A toy aircraft's battery slides into a bay from the tail. This door closes the rear of the bay's floor and its end. Positions are from the hinge axis, which runs across the craft.

- Hinge: two lugs with inner faces 12.2 mm either side of the middle, each taking a 1.7 x 8 screw from outside. A rib between them, 2 mm ahead of the axis, stops the open door.
- Opening: starts 2 mm behind the axis, 32.6 mm between the walls there and 33.2 at their ends. The walls end 32.5 mm behind the axis, 34.9 mm over their outsides; their underside is 2 mm above it.
- Battery: 30.5 wide, 10 thick, 39 g; underside 3.25 above, end 28.1 behind. In a 1 m fall it brings 0.38 J.
- Catch: upward edge 19.5 above, front face 33.95 behind and 0.3 high, with a 45-degree lead-in ramp below it, in a gap 14 wide. Beside the gap a lintel hangs 15.5 above.
- Swings down at least 100°; shuts with a push; a fingertip opens it with 10 N or less.
- 40,000 a year.

The latch must flex at every battery change while the battery knocks against the door, so I keep the battery off the tongue. A sill across the floor stops the battery's end, and two pads carry its underside. Its blows still reach the barb through the door: the pads' middle lies 23.9 mm behind the hinge axis and the barb 34.4, so the barb takes 23.9 / 34.4 = 70 % of any load on the pads. If a flat fall stops the battery within 3 mm, and all of it bears on the pads, 0.38 J makes 0.38 / 0.003 = 127 N on average, 88 N of it at the barb. That pulls 1.1 mm outside the tongue's middle: 88 / 14.4 + 88 x 1.1 / 2.88 = 40 MPa, about where ABS yields. So drop tests from 1 m must show that the latch holds before the door goes into production.

The door is one ABS moulding: a floor of 1 mm and an end wall of 1.2 mm. Two slots free a tongue 12 mm wide from the wall. It is 16 mm long from root to barb. The barb overlaps the catch by 0.9 mm and swings out another 0.36 mm before it is past, so the tongue bends 1.26 mm, a strain of 1.5 x 1.2 x 1.26 / 16² = 0.9 % when the door is pushed shut. Pressing the two ridges outside, 10.7 mm above the root, needs about 7 N by the same beam sum and strains the root by 3 x 1.2 x 1.26 / (10.7 x (3 x 16 - 10.7)) = 1.1 %. That is about the most that ABS takes many times, so moulded doors must also be opened and shut as often as in a toy's life. A 45-degree ramp on the tip lets a push shut the door.

Two knuckles, 3 mm wide, turn on the inner ends of the hinge screws, in 1.9 mm holes. The mould needs a slide for the end wall and two side cores for the knuckles. The sill is cored out between ribs, so it does not sink.

CAD program (build123d, mm):

```python
"""Battery door, shut, in its place on the craft: y points to the tail and z up, and the hinge axis lies at y = 12.5, z = 14.5."""

import functools
import math
from build123d import *

SEAM = 35.3  # the bay's taper is measured down from this height
WALL, SKIN = 1.0, 0.9  # the door's floor and sill; the bay's walls
RIB = 0.9
DRAFT = 0.7  # degrees, in the sill's pockets
INSIDE_R = 0.5  # in the corners between walls
PLAY = 0.1  # between mouldings
BAY_W = 34
BAY_FRONT = -29
BAY_REAR = 45
BAY_BOTTOM = 16.5
BAY_TAPER = 0.3
BAY_EDGE = 1.8
BAY_FLARE = 0.01  # a millimetre of length: the draft of the slide that forms the bay
CELL_Z, CELL_END = 17.75, 40.6
HINGE_Y = 12.5
HINGE_Z = 14.5
HINGE_X = 15.6
HINGE_LUG_R = 2
HINGE_LUG_T = 3.4
DOOR_Y = HINGE_Y + HINGE_LUG_R  # the fixed floor ends here
DOOR_T = 1.2
DOOR_GAP = 0.2
DOOR_TOP = 29.8
DOOR_LEAN = 0.01  # a millimetre of height: the draft of the end wall
KNUCKLE_R, KNUCKLE_W, KNUCKLE_L = 1.85, 3, 11
SILL_TOP, SILL_RIB_X, DOOR_PAD = 21.3, 8.5, (5, 9)  # the sill holds the cell's end, the pads its underside
LATCH_W = 12
LATCH_ROOT = 18.1
LATCH_SLOT = 1
BARB_W, BARB_DEEP, GRIP_W, GRIP_PROUD = 7, 0.9, 1.2, 0.9
CATCH_Y = BAY_REAR + DOOR_T + 0.25
CATCH_Z = 34
LATCH_TOP, RAMP_LAND = 36, 0.3  # tongue and catch have ramps of 45 degrees, so long that the door's swing leads the tongue's tip onto the catch's ramp
FREE_D = 1.9
ON_BASE = (Align.CENTER, Align.CENTER, Align.MIN)


def turned(*profile):
    """A round body about z from corners (radius, z) or (radius, z, edge radius)."""
    with BuildPart() as body:
        with BuildSketch(Plane.XZ) as section:
            with BuildLine():
                Polyline(*[p[:2] for p in profile], close=True)
            make_face()
            for r, z, edge in (p for p in profile if len(p) > 2):
                fillet(section.vertices().sort_by_distance((r, z, 0))[0], edge)
        revolve(axis=Axis.Z)
    return body.part


def rib(x0, x1, y0, y1, z0, z1, draft=DRAFT):
    """A drafted block, of the given outline at z0, that grows toward z1."""
    grow = 2 * abs(z1 - z0) * math.tan(math.radians(draft))
    with BuildPart() as block:
        for z, more in ((z0, 0), (z1, grow)):
            with BuildSketch(Plane.XY.offset(z)):
                with Locations(((x0 + x1) / 2, (y0 + y1) / 2)):
                    Rectangle(abs(x1 - x0) + more, abs(y1 - y0) + more)
        loft()
    return block.part


def bar(width, *profile, plane=Plane.XZ):
    """A profile of corners (x, z), width wide about y = 0; or on another plane."""
    with BuildPart() as block:
        with BuildSketch(plane):
            with BuildLine():
                Polyline(*profile, close=True)
            make_face()
        extrude(amount=width / 2, both=True)
    return block.part


def polar(r, degrees):
    return r * math.cos(math.radians(degrees)), r * math.sin(math.radians(degrees))


def bay_half(y, z):
    """Half the bay's outside width."""
    return BAY_W / 2 + BAY_FLARE * (y - BAY_FRONT) - BAY_TAPER * (SEAM - z) / (SEAM - BAY_BOTTOM)


def bay_plan(y0, y1, z, wall):
    return [(s * (bay_half(y, z) - wall), y) for s, y in ((-1, y0), (1, y0), (1, y1), (-1, y1))]


def knuckle_hole(side, reach):
    """The hole in the door's knuckle, drawn on outward."""
    x = HINGE_X - HINGE_LUG_T - DOOR_GAP
    return Pos(0, HINGE_Y, HINGE_Z) * Rot(0, side * 90, 0) * turned((0, x - KNUCKLE_W - 0.3), (FREE_D / 2 - 0.03, x - KNUCKLE_W - 0.3), (FREE_D / 2 + 0.02, x - 0.2), (FREE_D / 2 + 0.2, x + 0.05), (FREE_D / 2 + 0.2, reach), (0, reach))


def latch_slots():
    return [rib(s * LATCH_W / 2, s * (LATCH_W / 2 + LATCH_SLOT), BAY_REAR - 1, CATCH_Y + BARB_DEEP, LATCH_ROOT, LATCH_TOP + 1, 0.55) for s in (-1, 1)]


def door_inside(z):
    """The y of the end wall's inner face, which leans back with its draft."""
    return BAY_REAR + DOOR_LEAN * (z - BAY_BOTTOM)


def door_tray():
    """The floor, and the sill with its lead-in, which is cored out between ribs to the end wall."""
    floor, front, rear, half = BAY_BOTTOM + WALL, DOOR_Y + DOOR_GAP, BAY_REAR + 0.3, bay_half(CELL_END, BAY_BOTTOM) - SKIN - DOOR_GAP - RIB - 0.1
    with BuildPart() as tray:
        for z, less in ((BAY_BOTTOM, 0), (SILL_TOP, 0.06)):
            with BuildSketch(Plane.XY.offset(z)):
                Polygon(*bay_plan(front, rear, BAY_BOTTOM, SKIN + DOOR_GAP + less), align=None)
        loft()
        with BuildSketch(Plane.YZ) as over_floor:
            Polygon((0, floor), (CELL_END - 0.02, floor), (CELL_END + 0.03, SILL_TOP - 1), (CELL_END + 0.5, SILL_TOP), (0, SILL_TOP), align=None)
            fillet(over_floor.vertices().sort_by_distance((CELL_END, floor, 0))[0], INSIDE_R)
        extrude(amount=BAY_W, both=True, mode=Mode.SUBTRACT)
        for x0, x1 in ((-half, -SILL_RIB_X - RIB / 2), (RIB / 2 - SILL_RIB_X, SILL_RIB_X - RIB / 2), (SILL_RIB_X + RIB / 2, half)):
            with BuildPart(mode=Mode.SUBTRACT) as pocket:
                add(rib(x0, x1, CELL_END + WALL + 0.05, rear, SILL_TOP, floor, -DRAFT))
                split(bisect_by=Plane((0, BAY_REAR, BAY_BOTTOM), z_dir=(0, -1, DOOR_LEAN)))
                fillet(pocket.edges().filter_by(lambda e: e.center().Z < SILL_TOP - 0.1), INSIDE_R)
    return tray.part


@functools.cache
def door_body():
    floor, barb, tip = BAY_BOTTOM + WALL, CATCH_Z + PLAY / 2, CATCH_Y + BARB_DEEP
    outside, top, ramp = door_inside(barb) + DOOR_T, LATCH_TOP, barb + RAMP_LAND
    knee = ramp + tip - outside  # the barb's ramp runs on across the tongue's whole width
    knuckle_x = HINGE_X - HINGE_LUG_T - DOOR_GAP - KNUCKLE_W / 2
    with BuildPart() as door:
        with BuildSketch(Plane.XZ.offset(-BAY_REAR)) as end:  # the end wall, which shuts on the ends of the bay's sides
            Polygon(*[(s * bay_half(BAY_REAR, z), z) for s, z in ((-1, BAY_BOTTOM), (1, BAY_BOTTOM), (1, DOOR_TOP), (-1, DOOR_TOP))], align=None)
            fillet(end.vertices().group_by(Axis.Y)[0], BAY_EDGE)
            with Locations((0, DOOR_TOP)):
                Rectangle(LATCH_W + LATCH_SLOT, top - DOOR_TOP, align=(Align.CENTER, Align.MIN))
        extrude(amount=-2 * DOOR_T)
        add(bar(2 * BAY_W, (BAY_REAR, BAY_BOTTOM), (BAY_REAR + DOOR_T - 0.5, BAY_BOTTOM), (BAY_REAR + DOOR_T, BAY_BOTTOM + 0.5), (outside, barb), (outside, knee), (tip + ramp - top, top), (door_inside(top), top), plane=Plane.YZ), mode=Mode.INTERSECT)
        add(door_tray())
        add(latch_slots(), mode=Mode.SUBTRACT)
        add(bar(BARB_W, (outside - 0.2, barb), (tip, barb), (tip, ramp), (outside, knee), (outside - 0.2, knee), plane=Plane.YZ))
        for s in (-1, 1):  # ridges for the fingertip
            with Locations((s * (LATCH_W / 2 - GRIP_W / 2 - 0.3), 0)):
                add(bar(GRIP_W, (outside - 0.3, DOOR_TOP), (outside + GRIP_PROUD, DOOR_TOP), (outside + GRIP_PROUD - 0.05, DOOR_TOP - 2), (outside - 0.3, DOOR_TOP - 5), plane=Plane.YZ))
        with Locations(*[(s * knuckle_x, CELL_END + 0.3 - DOOR_PAD[1] / 2, floor) for s in (-1, 1)]):
            Box(*DOOR_PAD, CELL_Z - floor, align=ON_BASE)
        with BuildSketch(Plane.YZ.offset(knuckle_x), Plane.YZ.offset(-knuckle_x)):
            with Locations((HINGE_Y, HINGE_Z)):
                Circle(KNUCKLE_R)
                heel = polar(KNUCKLE_R, -70)
                Polygon(heel, (KNUCKLE_L, BAY_BOTTOM - HINGE_Z), (DOOR_Y + DOOR_GAP - HINGE_Y, BAY_BOTTOM - HINGE_Z), (DOOR_Y + DOOR_GAP - HINGE_Y, KNUCKLE_R), (0, KNUCKLE_R), align=None)
        extrude(amount=KNUCKLE_W / 2, both=True)
    return door.part


with BuildPart() as door:
    add(door_body())
    add([knuckle_hole(s, HINGE_X) for s in (-1, 1)], mode=Mode.SUBTRACT)

result = door.part
```
